Gas leaves a deposition chamber through a funnel, this part and then a throttle valve of 63 mm bore. Gauges, vent and bypass also connect here.

Heights count from the sealing face of the flange below. That flange and the funnel above are of 304, each with a 70 mm bore and a welding socket 76.2 mm across. The socket floors face each other at 7 and 90 mm. Five KF16 necks, 20 mm outside, come in radially at height 56 mm, on bearings 10°, 90°, 135°, 180° and 320°; their inner ends lie at radius 34 mm.

All joints must be vacuum-tight, and the bore must not narrow the flow. The part bears the outside air and about 100 N from the valves hanging below. It sees silane, ammonia and fluorine compounds. Quantity: 25 a year.

A length of 304 tube does this job, since it welds to the 304 flange and funnel and stands the gases. It is sawn to 83 mm, the distance between the two socket floors.

The tube is 76 mm outside, to fit the sockets, with a 3 mm wall. Its 70 mm bore is then flush with both neighbours and wider than the valve's 63 mm. The outside air stresses the wall by only 0.1 × 38 / 3 = 1.3 MPa.

Five 20.2 mm holes take the necks. Holes of 20 mm would leave a 20 mm neck no play; these give it the same 0.2 mm as in the sockets. The necks' flat ends reach radius 34 mm. Above and below, that is 1 mm beyond the inner face; at the sides, where the round wall lies at 33.5 mm, they stop 0.5 mm short of it. The weld fills that small step, so each joint can still be welded round the neck. All holes lie at one height. Where two are 45° apart, 7 mm of wall remain between them at the inner face.

The holes are drilled in a jig, which sets the bearings of the gauges and valves.

The model, in build123d:

```python
"""Port spool. The tube between funnel and valve flange, which carries the five small ports."""

from math import cos, radians, sin
from build123d import *

Z = Vector(0, 0, 1)
CUT = Mode.SUBTRACT
KF = {16: (30, 17.2, 20, 16), 50: (75, 52.2, 54, 47.8)}  # outside, recess, neck, bore
ISO_RECESS = 70
ISO_TUBE = 76
ISO_SOCKET_FLOOR = 7
DECK_Z = 1085
DECK_T = 15
WORKTOP_T = 3
DECK_TOP = DECK_Z + DECK_T
TABLE_Z = DECK_TOP + WORKTOP_T
BASE_T = 40
SPOOL_L = 114
SPOOL_Z = TABLE_Z - BASE_T - SPOOL_L
PORT_Z = 1005
PORTS = {"manometer": 180, "bypass": 135, "vent": 90, "gauge": 10, "switch": 320}
FUNNEL_H = 28
FUNNEL_SOCKET = 4


def seat(origin, axis=Z, x_dir=None):
    """The place whose z runs along axis."""
    return Location(Plane(origin=Vector(origin), x_dir=x_dir, z_dir=axis))


def polar(r, angle, z=0):
    return Vector(r * cos(radians(angle)), r * sin(radians(angle)), z)


def rod(d, starts, way, length, mode=Mode.ADD):
    with Locations(*[seat(start, way) for start in starts]):
        Cylinder(d / 2, length, align=(Align.CENTER, Align.CENTER, Align.MIN), mode=mode)


def turn(profile, mode=Mode.ADD, arc=360):
    """Revolves (radius, z) corners about z."""
    with BuildSketch(Plane.XZ.rotated((0, 0, -arc / 2 if arc < 360 else 0))) as section:
        Polygon(*profile, align=None)
    revolve(section.sketch, Axis.Z, arc, mode=mode)


def ring(outside, bore, z, mode=Mode.ADD):
    turn([(bore / 2, z[0]), (outside / 2, z[0]), (outside / 2, z[1]), (bore / 2, z[1])], mode)


def drill(d, mouths, way, depth):
    rod(d, mouths, way, depth, CUT)


with BuildPart() as spool:
    ring(ISO_TUBE, ISO_RECESS, (ISO_SOCKET_FLOOR, SPOOL_L - FUNNEL_H + FUNNEL_SOCKET))
    for bearing in PORTS.values():
        drill(KF[16][2] + 0.2, [(PORT_Z - SPOOL_Z) * Z], polar(1, bearing), ISO_TUBE)  # play for the necks, as in the sockets

result = spool.part
```
